The last gear of a wheel drive sits on the wheel's axle and turns it at 75 rpm, with 0.1 N m in steady running and 0.3 at most, both ways. It meshes with a plastic pinion of 13 teeth, module 0.5, 20 degrees and a shift of +0.25, whose axis is 15.0 mm away; the steel axle is 4 mm in diameter with a knurl for this gear, and runs in two bushes whose facing ends are 10.55 mm apart. The pinion's teeth cover the 6.8 mm next to the outboard bush. Nothing else holds the axle endways, so the gear must do it; it works in grease, and the robot has two such drives, which makes 120,000 a year.

At 15 mm from a 13-tooth pinion, module 0.5 gives 47 teeth, with a shift of -0.25 to match. The peak torque puts 0.3 / 0.01175 = 26 N on the teeth. Over a face of 5 mm that is about 30 MPa in bending, which acetal bears for short pulls; steady running gives a third. Acetal also runs quietly on the plastic pinion and comes out of the mould finished.

The hub is 10.3 mm long, so it fills the space between the bushes but for 0.25 mm and locates the axle. It also gives a long grip. The bore is 3.92 mm over 7 mm, after a tapered lead-in of 3.3. At peak torque the knurl shears the plastic with 150 N over 88 mm², or 1.7 MPa.

Between hub and rim I thin the disc to a web of 2.2 mm. A solid one would sink as it cools and pull the teeth out of round.

The model, in CadQuery:

```python
"""Output gear."""

import math
import cadquery as cq

DRAFT = 0.7
MODULE = 0.5
SHIFT = 0.25
BACKLASH = 0.05
WHEEL_TEETH = (27, 33, 39, 47)  # 57.2 : 1
GEAR_LENGTH = 10.3
AXLE_D = 4


def polar(r, degrees):
    return r * math.cos(math.radians(degrees)), r * math.sin(math.radians(degrees))


def teeth(count, shift):
    """Involute spur teeth of 20 degrees, the first on +x."""
    pitch, angle = MODULE * count / 2, math.radians(20)
    base, root, tip = pitch * math.cos(angle), pitch - (1.25 - shift) * MODULE, pitch + (1 + shift) * MODULE
    involute = lambda a: math.tan(a) - a
    thick = MODULE * (math.pi / 2 + 2 * shift * math.tan(angle)) - BACKLASH
    half = lambda r: math.degrees(thick / 2 / pitch + involute(angle) - involute(math.acos(min(base / r, 1))))
    radii = (root, (root + tip) / 2, tip)
    outline = cq.Workplane("XY").moveTo(*polar(root, -half(root)))
    for k in range(count):
        at = 360 * k / count
        up, down = [polar(r, at - half(r)) for r in radii], [polar(r, at + half(r)) for r in reversed(radii)]
        if k:
            outline = outline.lineTo(*up[0])
        outline = outline.threePointArc(up[1], up[2]).lineTo(*down[0]).threePointArc(down[1], down[2])
    return outline.close()


def turned(*profile):
    """A profile of (radius, z) corners revolved about an upright axis."""
    return cq.Workplane("XZ").polyline(profile).close().revolve(360, (0, 0, 0), (0, 1, 0))


def seat(d, mouth, end, grip):
    """A bore for a press fit: a tapered lead-in from its mouth, parallel over the grip."""
    start = end + math.copysign(grip, mouth - end)
    return turned((0, mouth), (d / 2 + 0.2, mouth), (d / 2, start), (d / 2, end), (0, end))


recess_draft = (5 - 2.2) * math.tan(math.radians(2))
recess = turned((8.4 / 2, 5), (19 / 2, 5), (19 / 2 - recess_draft, 2.2), (8.4 / 2 + recess_draft, 2.2))

hub_draft = (GEAR_LENGTH - 2) * math.tan(math.radians(DRAFT))
hub = turned((0, 2), (8.4 / 2, 2), (8.4 / 2 - hub_draft, GEAR_LENGTH), (0, GEAR_LENGTH))

gear = (
    teeth(WHEEL_TEETH[3], -SHIFT)
    .extrude(5)
    .cut(recess)
    .union(hub)
    .cut(seat(AXLE_D - 0.08, GEAR_LENGTH, 0, 7))
)

result = gear
```
